Two pivots, 42.5 mm apart, need joining so that a servo's arm can push and pull a lever. The load is up to 43 N either way, in damp air with road dust; 10,000 a year.

Take the lever's pivot as the datum. Its 3 mm pin must turn freely in your part, which runs in a fork 1.8 mm wide at its root; the root is 4.4 mm from the pin. At the other pivot, a rivet with a 2.3 mm tail is fixed to your part, under a 3 mm shoulder that turns in the arm. Its tail is sized for about 1.5 mm of material.

In use the lever stands 28° to 97° from the pivots' line carried on past the datum. Before fitting, it hangs loose. Your part should stop it within 20° beyond either end, so that it is not packed or fitted folded the wrong way. Two corners of the lever can meet your part. One, just behind the fork's root, is 6.2 mm along the lever from the pin's centre and 2.1 mm to the side that leads as the angle shrinks. The other, on the lever's block, is 7.2 mm along and 11.9 mm to the opposite side.

A flat strip does this job. I use 304 stainless, 1.52 mm thick, which leaves 0.28 mm in the fork and needs no coating to wear off. Stamping gives both holes and the outline from one tool, and tumbling takes off the burrs.

Strength hardly decides the 7 mm width. At the fixed rivet's 2.4 mm hole the stress is 43 / (4.6 × 1.52) = 6 MPa. In compression the strip would buckle only at about 2 kN. The width leaves 1.9 mm beside the 3.2 mm pivot hole, more than the strip's thickness, so the hole pierces cleanly. The edge that faces the fork's root is 3.5 mm from the pin's centre and clears it.

Past the lever's pivot the strip runs on as a hooked finger, about 9 mm long. It stops the lever at 12° from the pivots' line. At the other end the strip's plain edge stops it at 107°. Both lie outside the working angles.

CAD program (FreeCAD, mm):

```python
"""Link."""

import math

import FreeCAD as App
import Part
from FreeCAD import Vector

LINK_L = 42.5
LINK_W = 7
LINK_T = 1.52
EYE_R = LINK_W / 2 - 0.1
HOOK, HOOK_R = ((3.6, LINK_W / 2), (3.6, 5.2), (-5.5, 5.2), (-9.3, 2.9), (-7.6, 0), (-EYE_R, 2.6)), 0.7  # the finger that stops the lever
LINK_OUTLINE = ((-EYE_R, -LINK_W / 2, EYE_R), (LINK_L + EYE_R, -LINK_W / 2, EYE_R), (LINK_L + EYE_R, LINK_W / 2, EYE_R), *((x, y, HOOK_R) for x, y in HOOK))
RIVET_D = 3
RIVET_PLAY = 0.2
RIVET_SLIP = 0.1
RIVET_TAIL_D = 2.3
LINK_HOLES = ((0, RIVET_D + RIVET_PLAY), (LINK_L, RIVET_TAIL_D + RIVET_SLIP))


def rounded_polygon(outline):
    """Face in XY with each corner (x, y, radius) rounded."""
    points = [Vector(x, y, 0) for x, y, radius in outline]
    arcs = []
    for i, (x, y, radius) in enumerate(outline):
        corner = points[i]
        back = (points[i - 1] - corner).normalize()
        ahead = (points[(i + 1) % len(points)] - corner).normalize()
        inward = (back + ahead).normalize()
        half = back.getAngle(ahead) / 2
        setback = radius / math.tan(half)
        middle = corner + inward * (radius / math.sin(half) - radius)
        arcs.append((corner + back * setback, middle, corner + ahead * setback))

    edges = []
    for i, (start, middle, end) in enumerate(arcs):
        edges.append(Part.Arc(start, middle, end).toShape())
        edges.append(Part.LineSegment(end, arcs[(i + 1) % len(arcs)][0]).toShape())
    return Part.Face(Part.Wire(edges))


link = rounded_polygon(LINK_OUTLINE).extrude(Vector(0, 0, LINK_T))
for x, d in LINK_HOLES:
    link = link.cut(Part.makeCylinder(d / 2, LINK_T + 2, Vector(x, 0, -1)))

result = link
Part.show(result)
```
